A robot lifts cage carts of up to 300 kg on this surface. Datum: its middle, x left, y rear.

- Carts have 762 mm between their legs, less 56 mm on each side at the top for corner braces, and may stand so far back that three fifths of the load rest on the rear edge.
- Below lies a steel carrier, ending at y = ±306 and 288 mm wide there, with M6 threads at (±120, ±288), (±215, ±185), (±120, 0).
- Screw heads stand up from it: rings 49.5 across and 2.75 high at (±140, ±185), and heads 14 across and 4.4 high at (±234, -150) and (±234, 190), which may shift by 1 mm.
- A mast of 92 × 42 mm with round ends rises at (0, -373) from a foot plate under the surface, with M6 threads at (±87, -393), (±54, -318). A 156 × 56 × 3 mm trim lies flush round it, held by M3 screws at (±64, -386) and (±64, -360).
- A cable clip hangs below, its M4 screw at (13, -287). Forward of y = -152 the carrier is open between x = ±108, which leaves the clip room.

The top must be flat. 500 a year.

One plate of 6061-T6, 860 × 600 × 12 mm, gives a flat top with no welds. It is routed on a vacuum table and turned over once for the pockets below. The width leaves 25 mm to the cart's corner braces on each side, and the large corner radii help it find its way in.

The rear overhangs the carrier by 124 mm. With three fifths of the load on its edge, 1,770 N × 124 mm acts on 288 × 12²/6 = 6,900 mm³, which is 32 MPa.

Fourteen countersunk M6 screws hold carrier and mast foot without standing proud. Pockets 54 mm wide and 3.5 mm deep clear the rings of screw heads, and 18 mm by 5 mm clear the larger ones, even when shifted. At least 7 mm of plate stays above them.

The mast passes a slot with 0.5 mm of play all round. The clip's thread is blind, so the top stays closed. All outer edges are broken by 0.8 mm.

The part in CadQuery (millimetres):

```python
"""Deck. Its face is z = 0."""

import math
import cadquery as cq

JACK_AT = [(140, -185), (140, 185), (-140, 185), (-140, -185)]
POST_Y = (-150, 190)  # the lift's guide posts, front and rear
POST_AT = [(s * 234, y) for y in POST_Y for s in (1, -1)]
DECK_W = 600
DECK_L = 860
DECK_T = 12
DECK_END_R = 1100
DECK_CORNER_R = 165
FLOATING = {5: (6.6, 54, 3.5), 8: (10, 18, 5)}  # screws of legs and posts: their holes in the carrier, and the pocket over them in the deck
DECK_SCREWS = [(sx * x, sy * y) for x, y in ((120, 288), (215, 185), (120, 0)) for sx in (1, -1) for sy in ((1, -1) if y else (1,))]
MAST_W = 92
MAST_D = 42
MAST_Y = -373
FOOT_SCREWS = [(sx * x, y) for x, y in ((87, -20), (54, 55)) for sx in (1, -1)]
CLIP_Y = -287
TRIM, TRIM_SCREWS = (156, 56, 3), [(sx * 64, sy * 13) for sx in (1, -1) for sy in (1, -1)]


def plan(width, length, end_r, corner_r):
    """Straight sides, crowned ends and round corners."""
    x = width / 2 - corner_r
    y = length / 2 - end_r + math.sqrt((end_r - corner_r) ** 2 - x ** 2)
    meet = (x * end_r / (end_r - corner_r), y + corner_r * math.sqrt(1 - (x / (end_r - corner_r)) ** 2))
    outline = cq.Workplane("XY").moveTo(width / 2, -y)
    for s in (1, -1):
        outline = (
            outline.lineTo(s * width / 2, s * y)
            .radiusArc((s * meet[0], s * meet[1]), -corner_r)
            .threePointArc((0, s * length / 2), (-s * meet[0], s * meet[1]))
            .radiusArc((-s * width / 2, s * y), -corner_r)
        )
    return outline.close()


def holes(points, d, low, high):
    return cq.Workplane("XY", origin=(0, 0, low)).pushPoints(points).circle(d / 2).extrude(high - low)


PITCH = {3: 0.5, 4: 0.7, 5: 0.8, 6: 1, 8: 1.25, 10: 1.5}
CLEAR = {3: 3.4, 4: 4.5, 5: 5.5, 6: 6.6, 8: 9}
SINK = {3: 6.9, 4: 9.2, 5: 11.4, 6: 13.7, 8: 18.2}


def blind(size, depth, start):
    """A tapped blind hole: the thread, three pitches of core hole and the drill's point."""
    core, end = size - PITCH[size], depth + 3 * PITCH[size]
    profile = [(0, 0), (size, 0), (size, depth), (core, depth), (core, end), (0, end + 0.3 * core)]
    return (
        cq.Workplane("XZ", origin=start)
        .polyline([(d / 2, z) for d, z in profile])
        .close()
        .revolve(360, (0, 0, 0), (0, 1, 0))
    )


DECK_EDGE, CLIP_THREAD = 0.8, 6.5


def at_mast(points):
    return [(x, MAST_Y + y) for x, y in points]


CLIP_HX = 13.0  # from the cable's axis to the screw
CLIP_SCREW = (CLIP_HX, CLIP_Y)

face = cq.Workplane("XY")
mast = cq.Workplane("XY", origin=(0, MAST_Y, 0))

deck = (
    plan(DECK_W, DECK_L, DECK_END_R, DECK_CORNER_R)
    .extrude(-DECK_T)
    .faces("|Z")
    .edges()
    .chamfer(DECK_EDGE)
    .copyWorkplane(mast)
    .slot2D(TRIM[0] + 0.6, TRIM[1] + 0.6)
    .cutBlind(-TRIM[2])
    .copyWorkplane(mast)
    .slot2D(MAST_W + 1, MAST_D + 1)
    .cutBlind(-DECK_T)
    .copyWorkplane(face)
    .pushPoints(DECK_SCREWS + at_mast(FOOT_SCREWS))
    .cskHole(CLEAR[6], SINK[6], 90)  # for ISO 10642 heads
    .cut(holes(at_mast(TRIM_SCREWS), 3, -DECK_T, 0))
)
for points, (_, d, depth) in ((JACK_AT, FLOATING[5]), (POST_AT, FLOATING[8])):
    deck = deck.cut(holes(points, d, -DECK_T, depth - DECK_T))
deck = deck.cut(blind(4, CLIP_THREAD, (*CLIP_SCREW, -DECK_T)))

result = deck
```
